The rear finger holder of a gripper hangs from this plate and is set by hand along it. Datum: plane of the fingers, the plate's front edge, and the holder's top face (x right, y back, z up; mm).
- Above: a fixed frame with a seat at z 6, from x -1.5 to 26, reaching back to y 13 (left of x 8 only to y 7), and M3 threads at (7, 4.4) and (18.5, 4.4). Walls of the frame close the seat in front at y -0.3 and on the right at x 26, there with a radius of 2.2 under the seat. The frame's own underside is at z 0.4.
- Holder: 13 mm high, left side at x -12.5. Two M4 threads in that side at z -6.5, at y 27.5 and 37.5 in the outer position. It moves 15 mm forward and passes under the frame's screws.
- The bolts must be reached from the left.
- Load: 100 N upward at x 0, y 15.5 in the outer position; it moves with the holder.
- 600 a year.

The holder's bolts are in its side, so the plate needs a part that hangs down beside it. I mill both from one piece of 6061-T6: a flat plate 6 mm thick, which fills the space between seat and holder, and a rail 5 mm thick and 12 deep along its left edge.

The rail has one slot for both bolts, 4.4 mm wide and 29 long: 10 mm between bolts, 15 of travel, and 4 for the bolt itself. Two bolts in one slot keep the holder from turning. The rail leaves a full face for their 9 mm washers.

The holder's top slides along the plate's underside, so the two M3 screws are countersunk flush.

The push acts 12.5 mm from the rail, and twists the arm by about 1.3 N m. In a section 11 by 6 that is only about 14 MPa, even without the help of the slotted rail. The thickness comes from the seat, not from strength.

The model, in OpenSCAD:

```openscad
// Sliding plate.

$fn = 96;
eps = 0.01;

CLEARANCE = 3.4;  // M3
SUNK_HEAD = 6.72;  // ISO 10642: head
HOLDER_H = 13;
MOUNT = 4;  // each holder mounts by two M4 threads
MOUNT_PITCH = 10;
SLOT_W = 4.4;
SLIDING_T = 6;
REAR_TRAVEL = 15;
SLIDING_Y = 3;
REAR_Y = 18.5;  // from the frame's front face back to the load on the holder; this plate's front edge is SLIDING_Y behind that face
REAR_HALF = 12.5;
REAR_MOUNT_Y = 12;
ARM_W = 11;
ARM_L = 43;
ROOT_W = 12;
ROOT_END = 23.5;
RAIL_T = 5;  // the slotted rail hangs beside the holder
RAIL_H = 12;
RAIL_Y = 7.5;
RAIL_X = -REAR_HALF - RAIL_T;
SLIDING_OUTLINE = [
    [RAIL_X, RAIL_Y, 0],
    [RAIL_X + RAIL_Y, 0, 3],
    [ROOT_END, 0, 1],
    [ROOT_END, ROOT_W, 4],
    [RAIL_X + ARM_W, ROOT_W, 6],
    [RAIL_X + ARM_W, ARM_L, 4],
    [RAIL_X, ARM_L, 1]
];
RAIL_OUTLINE = [
    [RAIL_X, RAIL_Y, 0],
    [-REAR_HALF, RAIL_Y - RAIL_T, 1],
    [-REAR_HALF, ARM_L, 1],
    [RAIL_X, ARM_L, 1]
];
ROOT_SCREWS = [[7, 4.4], [18.5, 4.4]];
REAR_SLOT_L = MOUNT_PITCH + REAR_TRAVEL + MOUNT;
REAR_SLOT_Y = REAR_Y - SLIDING_Y + REAR_MOUNT_Y + (MOUNT_PITCH - REAR_TRAVEL) / 2;

function xy(c) = [c[0], c[1]];
function unit(v) = v / norm(v);

// Points of the arc that rounds corner p between its neighbours a and b.
function rounded(a, p, b, r) =
    r == 0 ? [p] :
    let (
        u = unit(a - p),
        v = unit(b - p),
        half = acos(u * v) / 2,
        centre = p + unit(u + v) * r / sin(half),
        start = p + u * r / tan(half) - centre,
        from = atan2(start[1], start[0]),
        sweep = (180 - 2 * half) * (cross(u, v) < 0 ? 1 : -1),
        steps = ceil($fn * abs(sweep) / 360)
    )
    [for (i = [0:steps])
        let (angle = from + sweep * i / steps)
        centre + r * [cos(angle), sin(angle)]];

// A face through corners [x, y, radius].
module outline(corners) {
    n = len(corners);
    polygon([
        for (i = [0:n - 1])
            each rounded(xy(corners[(i + n - 1) % n]), xy(corners[i]),
                         xy(corners[(i + 1) % n]), corners[i][2])
    ]);
}

module slot(length, width) {
    hull()
        for (side = [-1, 1])
            translate([side * (length - width) / 2, 0])
                circle(d = width);
}

// A through hole, sunk from the underside.
module countersunk() {
    sink = (SUNK_HEAD - CLEARANCE) / 2;
    translate([0, 0, -eps]) {
        cylinder(d = CLEARANCE, h = SLIDING_T + 2 * eps);
        cylinder(r1 = SUNK_HEAD / 2 + eps, r2 = CLEARANCE / 2, h = sink + eps);
    }
}

difference() {
    union() {
        linear_extrude(SLIDING_T)
            outline(SLIDING_OUTLINE);
        translate([0, 0, -RAIL_H])
            linear_extrude(RAIL_H)
                outline(RAIL_OUTLINE);
    }
    translate([RAIL_X - eps, REAR_SLOT_Y, -HOLDER_H / 2])
        rotate([90, 0, 90])
            linear_extrude(RAIL_T + 2 * eps)
                slot(REAR_SLOT_L, SLOT_W);
    for (p = ROOT_SCREWS)
        translate(p)
            countersunk();
}
```
